A second, lower lidar stands in a recess of the vehicle's roof and must look out just above the sheet. Please design what lifts it.

Heights are from the top of the mast's base plate. That plate is 15 mm thick and 100 mm wide, with a 42 mm hole on the lidar's axis. Screws come up through it from counterbores, with 9 mm of plate under their heads. The lidar is 140 mm across, 94 mm high and 1 kg. It has three M5 threads, 11.5 mm deep, on a 60 mm circle, and its 6 mm cable leaves at the centre of its base.

The recess is 120 mm wide, so the lidar overhangs the roof, which reaches a height of 39 mm beneath it. For service the roof is raised 4 mm and slid out below the lidar. Aerials hang down to a height of 152 mm above. A branch may push on the lidar with 300 N. Rain gets in. 60 a year.

The height follows from the roof: 39 mm of sheet, plus 4 mm to raise it, makes 43 mm. I take 44 mm. The lidar's top then stands at 138 mm, well under the aerials.

Lidar, centring hole and screw circle are all round, so the part is turned from 6061 bar and anodised black. A pilot of 41.94 mm, 3 mm long, drops into the base plate's 42 mm hole and centres it. The foot is 76 mm across, inside the plate's 100 mm width. Above 8 mm it widens in a cone to 94 mm, a broad seat for the lidar that still clears the recess by 13 mm at each side. A 34 mm bore passes the cable.

Three 5.5 mm holes run the full height, so one set of M5 × 60 screws clamps plate, pedestal and lidar: 9 + 44 mm, with 7 mm in the thread. A branch at the lidar's middle gives 300 N × 91 mm = 27 N m at the foot, about 0.6 kN in the worst screw.

CAD program (FreeCAD, mm):

```python
"""Lidar pedestal."""

import math

import FreeCAD as App
import Part
from FreeCAD import Vector

CLEAR = {3: 3.4, 4: 4.5, 5: 5.5, 6: 6.6, 8: 9, 10: 11, 12: 13.5}
PEDESTAL_D, PEDESTAL_FOOT_D, PEDESTAL_H, PEDESTAL_BORE, PEDESTAL_PILOT, PEDESTAL_PCD = 94, 76, 44, 34, 42, 60
PILOT_H = 3


def circle_of(pcd, count, z=0, start=0):
    """Places on a bolt circle about z."""
    angles = [math.radians(start + 360 * k / count) for k in range(count)]
    return [Vector(pcd / 2 * math.cos(a), pcd / 2 * math.sin(a), z) for a in angles]


def pierce(shape, places, d, reach):
    """Round holes through the part."""
    return shape.cut([Part.makeCylinder(d / 2, 2 * reach, p - Vector(0, 0, reach)) for p in places])


def steps(z, *lands, bore=False, edge=0.5):
    """A turned contour as (diameter, z) corners, from lands of (diameter, the z where it ends), with a chamfer on each standing edge."""
    contour, out = [], -1 if bore else 1
    for k, (d, end) in enumerate(lands):
        before, after = (out * (d - lands[j][0]) / 2 if 0 <= j < len(lands) else 2 * edge for j in (k - 1, k + 1))
        lead, trail = (min(edge, rise / 2) for rise in (before, after))
        contour += [(d - 2 * out * lead, z), (d, z + lead)] if lead > 0 else [(d, z)]
        contour += [(d, end - trail), (d - 2 * out * trail, end)] if trail > 0 else [(d, end)]
        z = end
    return contour


def turn(outside, inside):
    """Revolves what lies between two contours about z."""
    points = [Vector(d / 2, 0, z) for d, z in [*outside, *reversed(inside)]]
    profile = Part.Face(Part.makePolygon(points + points[:1]))
    return profile.revolve(Vector(0, 0, 0), Vector(0, 0, 1), 360)


PEDESTAL = (
    steps(-PILOT_H, (PEDESTAL_PILOT - 0.06, 0), (PEDESTAL_FOOT_D, 8))[:-2] + [(PEDESTAL_FOOT_D, 8), (PEDESTAL_D, PEDESTAL_H - 18)] + steps(PEDESTAL_H - 18,
        (PEDESTAL_D, PEDESTAL_H))[2:],
    steps(-PILOT_H, (PEDESTAL_BORE, PEDESTAL_H), bore=True),
)
PEDESTAL_SCREWS = circle_of(PEDESTAL_PCD, 3, start=90)

pedestal = turn(*PEDESTAL)
pedestal = pierce(pedestal, PEDESTAL_SCREWS, CLEAR[5], PEDESTAL_H)

result = pedestal
Part.show(result)
```
